- Joins two steel plates of a lift carriage at a right angle, and gives a straight edge of at least 300 mm for clamping light tools.
- Upright plate: 10 mm thick, with two M8 threads 140 mm apart, 10 mm below its top edge.
- Level plate: 10 mm thick and 100 mm wide. Its end butts against the upright plate, with its top face 20 mm below that plate's top edge. Two M8 bolts come up through it, 60 mm apart, 20 mm from its end.
- Nothing may stand out from the bar's free face.
- Worst load: 58 N m that tries to open or close the right angle.
- One a year, for indoor use.

The corner above the level plate is 20 mm high, so a solid bar of 40 x 20 mm fills it and ends flush with the upright plate. Sawn to 350 mm, it gives the clamping edge with room to spare.

Two screws pass through its 40 mm depth into the upright plate. Their heads lie in counterbores 14 mm wide and 9 mm deep, so the free face stays clear, and an M8 x 40 screw then reaches 9 mm into the plate. Two M8 threads run right through the bar's height for the bolts from below.

The screws sit at mid-height, 10 mm from the edge about which the bar would tip. The 58 N m therefore pulls them with 5.8 kN, or 2.9 kN each, which M8 carries well. The bolts below have a 20 mm lever and see half of that.

Aluminium 6061-T6 is strong enough and saves weight on a part that is cranked by hand. It is anodised.

CAD program (CadQuery, mm):

```python
"""Tool bar. The origin is the middle of its underside, which lies on the level plate; the upright plate stands at its +X face."""

import cadquery as cq

BOTH = (-1, 1)
CLEAR = {4: 4.5, 5: 5.5, 6: 6.6, 8: 9, 10: 11, 12: 13.5}
BAR_W, BAR_LEN, BAR_H, BAR_SCREW_Y, BAR_SINK, BAR_BOLT_Y = 40, 350, 20, 70, 9, 30

result = (
    cq.Workplane("XY")
    .box(BAR_W, BAR_LEN, BAR_H, centered=(True, True, False))
    .faces(">Z")
    .workplane(origin=(0, 0, 0))
    .pushPoints([(0, s * BAR_BOLT_Y) for s in BOTH])
    .hole(8)
    .faces("<X")
    .workplane(origin=(0, 0, BAR_H / 2))
    .pushPoints([(s * BAR_SCREW_Y, 0) for s in BOTH])
    .cboreHole(CLEAR[8], 14, BAR_SINK)
)
```
